We need something to hold the jack's two side plates at their distance, low down and about two thirds of the way forward. The plates are 10 mm thick and their inner faces are 156 mm apart. Each has a 6.6 mm hole on a common axis, 21 mm above the floor.

Taking that axis as datum: the plates' lower edge is 9 mm below it. A 50 mm round crosshead passes above and stops with its centre 33 mm up and 2.5 mm behind. The lowered arm comes to 9.5 mm above. Nothing may touch.

The lifting load goes through the plates and not through this piece. It only stops them closing in or spreading when the jack is dragged or knocked. The floor is damp. One per jack, 3,000 a year.

The piece works as a spacer and a tie, and carries no lifting load, so light 6061-T6 bar is enough and doesn't rust. I turn it from 12 mm round. The crosshead leaves 8 mm of radius above the axis; a 6 mm radius keeps 2 mm clear of it and 3 mm above the plates' lower edge.

The length is 156 mm, faced square, because the two end faces set the distance between the plates. Each end is drilled and tapped M6, 14 mm deep. A 20 mm screw through the 10 mm plate then has 10 mm of thread in the aluminium and cannot reach the bottom. The ends have 0.5 mm chamfers, so no burr holds the plates off the faces.

The part in CadQuery (millimetres):

```python
"""Cross rod."""

from math import radians, tan
import cadquery as cq

INNER = 78
ROD_D = 12
POINT = tan(radians(31)) / 2  # length of a drill's point, in diameters
PITCH = 1

size, length = 6, 14
d = size - PITCH
depth = length + 2 * PITCH
tip = depth + POINT * d

rod = (
    cq.Workplane("XY")
    .circle(ROD_D / 2)
    .extrude(INNER, both=True)
    .faces("<Z or >Z")
    .edges()
    .chamfer(0.5)
)

# A tapped hole in the upper end
tapped = (
    cq.Workplane("XZ", origin=(0, 0, INNER))
    .polyline(
        [
            (0, 1),
            (size / 2, 1),
            (size / 2, -length),
            (d / 2, -length),
            (d / 2, -depth),
            (0, -tip),
        ]
    )
    .close()
    .revolve(360, (0, 0), (0, 1))
)

result = rod.cut(tapped).cut(tapped.mirror("XY"))
```
